We need the front bumper of a walk-behind glass lifter, 150 a year. It ties the two side plates together, closes the hood's front end and takes the front lashings in a van.

Datum: floor level and the machine's centre plane.
- Side plates: 10 mm thick, outer faces 222 mm either side of centre. Their front ends run from 118 to 171 mm above the floor.
- Hood opening, 1 mm behind the bumper: about 439 mm wide at 171 mm height, 433 mm at 235 mm, then sloping in to a crown at about 268 mm. The hood's wall lies outside that.
- Lashing hooks: two, up to 25 mm thick, each pulling forward with 2.5 kN.

It meets kerbs, door frames and shins. Outdoor use. Keep at least 100 mm of ground clearance.

The bumper closes a frame and takes a pull between two side plates, so one flat plate does it: S355, 10 mm, laser-cut, welded across the plates' ends and powder coated.

It is 444 mm wide, flush with the side plates. The lower edge lies at 112 mm, just below their ends, so the weld runs their full height. The top follows the hood's opening to 268 mm and closes it to within a few millimetres. Large radii, 20 mm at the shoulders and 100 mm at the crown, leave no corner to catch a door frame. Left square, the cut edges could cut a shin, and the powder would thin on them and let rust in. So all of them, the eyes' too, are rounded to 1 mm before the plate is welded and coated. Along the side plates the rounded back edge leaves a shallow groove for the outer weld.

The lashing eyes are 30 mm holes, 130 mm either side of centre, so a 25 mm hook enters freely. Near the side plates the pull bends the plate little: 2.5 kN × 82 mm over the section left beside an eye gives about 100 MPa.

The part in FreeCAD (millimetres):

```python
"""Bumper, drawn lying flat: x runs across from the machine's centre plane, y is the height above the floor, z the thickness."""

from math import sin, tan
import FreeCAD as App
import Part
from FreeCAD import Vector

HALF, SILL_T = 222, 10                     # half the body's width; thickness of the side plates and of the bumper
EYE_D, LASHING_EYES = 30, ((-130, 175), (130, 175))  # in the bumper
HOOD_TOP_HALF = 122
EDGE_R = 1                                 # on all cut edges, for shins and for the powder


def joined(arcs):
    """A face from its corners' arcs in order: (start, middle, end)."""
    edges = []
    for (a, middle, b), after in zip(arcs, arcs[1:] + arcs[:1]):
        edges.append(Part.Arc(a, middle, b).toShape())
        edges.append(Part.makeLine(b, after[0]))
    return Part.Face(Part.Wire(edges))


def rounded(*corners):
    """A polygon whose corners are (x, y, radius)."""
    points, arcs = [Vector(x, y, 0) for x, y, _ in corners], []
    for k, (corner, p) in enumerate(zip(corners, points)):
        back, ahead = (points[k - 1] - p).normalize(), (points[(k + 1) % len(points)] - p).normalize()
        half, radius = back.getAngle(ahead) / 2, corner[2]
        middle = p + (back + ahead).normalize() * (radius * (1 / sin(half) - 1))
        arcs.append((p + back * (radius / tan(half)), middle, p + ahead * (radius / tan(half))))
    return joined(arcs)


def both_sides(*corners):
    """Corners of the right half, followed by their mirror images."""
    return [*corners, *((-c[0], *c[1:]) for c in corners[::-1])]


def holes(shape, diameter, *places):
    """Holes right through, along z."""
    for x, y in places:
        shape = shape.cut(Part.makeCylinder(diameter / 2, SILL_T + 2, Vector(x, y, -1)))
    return shape


profile = rounded(*both_sides((HALF, 112, 8), (HALF - 2, 232, 20), (HOOD_TOP_HALF, 268, 100)))
bumper = profile.extrude(Vector(0, 0, SILL_T))
bumper = holes(bumper, EYE_D, *LASHING_EYES)
bumper = bumper.makeFillet(EDGE_R, [e for e in bumper.Edges if e.BoundBox.ZLength < SILL_T / 2])

result = bumper
Part.show(result)
```
